- Ties two legs of a drone together and holds one end of the plate that carries pump and spray booms.
- Datum: the rail's middle, on its axis; y along it, z up, x outboard.
- Legs: 16 mm aluminium tubes, 1.2 mm wall, crossing at y = ±105 and leaning 10.8° inboard toward the top; welded joints.
- Carrier plate: 3 mm thick, 44 mm wide along y, its top face at z = -4. Two M4 x 12 bolts come from below at y = ±14.
- A folding arm passes at y = 0, with its near side at x = 7.
- Load: 15 N down in a hard landing, plus pump vibration.
- Needed: 240 a year, in spray and mud.

The middle needs depth for threads and the ends need a thin wall for welding. A plain tube gives only the second, so I start from solid 12 mm 6061-T6 bar, sawn to length. Its 6 mm radius leaves 1 mm to the folding arm.

A flat 2 mm deep and 46 mm long seats the 44 mm plate. Above it 10 mm of metal remains, and the M4 bolts engage 9 mm of thread.

Each end is bored 9 mm for a depth of 68 mm. The remaining 1.5 mm wall is close to the leg's 1.2 mm, so both sides of the weld heat alike. The centre stays solid over 62 mm. The ends are notched to the leaning legs, and a 3 mm hole near the bottom of each bore lets hot air out during welding.

The model, in CadQuery:

```python
"""Side rail. Solid where the carrier is bolted to it, and bored thin where it is welded to the legs."""

import math
import cadquery as cq

ARM_Z = 472
PLATE_T = 1.2
PLATE_GAP = 38
DECK_Z = ARM_Z - PLATE_GAP / 2
BELLY_Z = DECK_Z - PLATE_T
LEG_D = 16
HOOP_Y = 105
HOOP_X = 128
SKID_X = 209
WELD_VENT = 3
FOOT_D = 35
SKID_Z, HOOP_Z = FOOT_D / 2, BELLY_Z - LEG_D / 2
SPLAY = math.degrees(math.atan2(SKID_X - HOOP_X, HOOP_Z - SKID_Z))
RAIL_D = 12
RAIL_SHORT = 6
RAIL_BOLT_Y, RAIL_FLAT, RAIL_BORE, RAIL_VENT_Y = 14, (46, 2), (9, 68), 36  # flat: length, depth; bore: size, depth


def pair(y):
    """A workplane with a point on each half of the rail."""
    return cq.Workplane("XY").pushPoints([(0, -y), (0, y)])


half = HOOP_Y - RAIL_SHORT
rail = cq.Workplane("XZ").circle(RAIL_D / 2).extrude(half, both=True)
flat = (
    cq.Workplane("XY", origin=(0, 0, RAIL_FLAT[1] - RAIL_D / 2))
    .rect(RAIL_D, RAIL_FLAT[0])
    .extrude(-RAIL_D)
)
rail = rail.cut(flat)

for s in (-1, 1):
    bore = cq.Workplane("XZ", origin=(0, s * half, 0)).circle(RAIL_BORE[0] / 2).extrude(s * RAIL_BORE[1])
    rail = rail.cut(bore)

legs = (
    pair(HOOP_Y)
    .circle(LEG_D / 2)
    .extrude(RAIL_D, both=True)
    .rotate((0, 0, 0), (0, 1, 0), -SPLAY)  # up the right leg
)
bolts = pair(RAIL_BOLT_Y).circle(4 / 2).extrude(RAIL_D, both=True)
vents = pair(RAIL_VENT_Y).circle(WELD_VENT / 2).extrude(-RAIL_D)

result = rail.cut(legs).cut(bolts).cut(vents)
```
